This part is the backbone of a breaker's release magnet: it returns the flux, locates the unit and earths it. Datum: seat plane x = 0, coil axis y = z = 0.

- Seat: flat steel, with slots 2.7 (y) x 3.5 (z) mm, 4 deep, at y ±18.75, z 15.35.
- Fixed core: 13 mm round steel, its end on a face at x 71.5; a 5.8 mm shank passes through and is riveted.
- Front plate: 2.5 mm steel, 34.9 wide, rear face at x 3.3. Two tabs a side, 5.6 wide, at z -5.3 and 6.3, reach 40 mm across. Hold it for good against 100 N forwards.
- Coil former: slides in from the front; 34.8 mm across from z -5.5 to 9.5, 31 mm above and below that.
- Two plastic covers seat at z 17 and z -13. Their loops lie at y ±17.4, x 22 and 53, with windows 5.2 long and 4.3 high. These need catching at z 10.1 and -6.1.
- 50,000 a year; no welding.

The slots call for a wall of about 2.5 mm, and the flux for at least the core's 133 mm². A U of 2.5 mm steel with legs 30 mm high gives 150 mm², and its ears fit the slots directly. It is stamped in a progressive die and zinc plated; the 2 mm inside bend radius is near one thickness.

A round relief under each ear lets the front edges seat flat. Each leg has two notches, 5.9 mm wide, with relieved corners, so the plate's tabs land squarely on their floors. Staking then spreads metal 0.6 mm into each notch from both sides, over the tab. Eight lips, each 0.8 x 2.5 mm at the root, put 16 mm² in shear: 6 MPa at 100 N.

Eight arches, 5 mm long and 3.8 mm wide, are lanced 0.9 mm inwards to catch the covers' windows, so no screws or added brackets are needed. The back has a 6 mm hole for the core's shank.

CAD program (CadQuery, mm):

```python
"""Frame."""

import cadquery as cq

PLAY = 0.1
SIDES = (-1, 1)
SHEET, BEND_R = 2.5, 2
FRAME_L, FRAME_W, FRAME_LOW, FRAME_TOP = 74, 40, -13, 17
BACK_X, INSIDE_Y = FRAME_L - SHEET, FRAME_W / 2 - SHEET
EAR_L, EAR_H, EAR_RELIEF = 3.3, 3.3, 3
PLATE_X = 0.8
PLATE_BACK = PLATE_X + SHEET
TAB_Z = (-5.3, 6.3)
NOTCH_W, NOTCH_RELIEF, STAKE = 5.9, 1.6, 0.6
LANCE_L, LANCE_H = 5, 0.9
LANCE_W = 3.8
LANCE_X, LANCE_Z = (22, 53), (-8, 12)
RIVET_HOLE = 6


def frame_side(staked):
    """One leg's outline. Staking spreads the prongs between the notches over the plate's tabs."""
    front = 0 if staked else -0.13
    ear = FRAME_TOP - EAR_H
    side = (
        cq.Workplane("XZ")
        .polyline([(front, FRAME_LOW), (FRAME_L, FRAME_LOW), (FRAME_L, FRAME_TOP), (-EAR_L, FRAME_TOP),
                   (-EAR_L, ear), (front, ear)])
        .close()
        .extrude(FRAME_W, both=True)
        .edges("|Y").edges("<X").fillet(0.5)
        .moveTo(PLATE_X - EAR_RELIEF / 2, ear - EAR_RELIEF / 2)
        .circle(EAR_RELIEF / 2 + PLAY)
        .cutThruAll()
    )
    h, r = NOTCH_W / 2, NOTCH_RELIEF / 2
    for z in TAB_Z:  # notches with round reliefs in their corners
        side = (
            side.moveTo(-PLATE_BACK, z - h)
            .lineTo(PLATE_BACK, z - h)
            .threePointArc((PLATE_BACK + r, z - h + r), (PLATE_BACK, z - h + 2 * r))
            .lineTo(PLATE_BACK, z + h - 2 * r)
            .threePointArc((PLATE_BACK + r, z + h - r), (PLATE_BACK, z + h))
            .lineTo(-PLATE_BACK, z + h)
            .close()
            .cutThruAll()
        )
    if staked:
        for z, s in ((z + s * NOTCH_W / 2, s) for z in TAB_Z for s in SIDES):
            prong = (
                cq.Workplane("XZ")
                .polyline([(0, z), (0.3, z - s * STAKE), (PLATE_X, z - s * STAKE), (PLATE_X, z)])
                .close()
                .extrude(FRAME_W, both=True)
            )
            side = side.union(prong)
    return side


staked = True

plan = cq.Workplane("XY", origin=(0, 0, FRAME_LOW))
inside = plan.rect(2 * BACK_X, 2 * INSIDE_Y).extrude(FRAME_TOP - FRAME_LOW).edges("|Z").fillet(BEND_R)
frame = (
    plan.rect(2 * FRAME_L, FRAME_W)
    .extrude(FRAME_TOP - FRAME_LOW)
    .edges("|Z").fillet(BEND_R + SHEET)
    .cut(inside)
    .intersect(frame_side(staked))
)

for x, z, s in ((x, z, s) for x in LANCE_X for z in LANCE_Z for s in SIDES):  # lances, arched inward
    lance = (
        cq.Workplane("XY", origin=(x, s * INSIDE_Y, z - LANCE_W / 2))
        .moveTo(-LANCE_L / 2, 0)
        .threePointArc((0, -s * LANCE_H), (LANCE_L / 2, 0))
        .close()
        .extrude(LANCE_W)
    )
    frame = frame.union(lance).cut(lance.translate((0, s * SHEET, 0)))

rivet_hole = cq.Workplane("YZ", origin=(BACK_X, 0, 0)).circle(RIVET_HOLE / 2).extrude(SHEET)
result = frame.cut(rivet_hole)
```
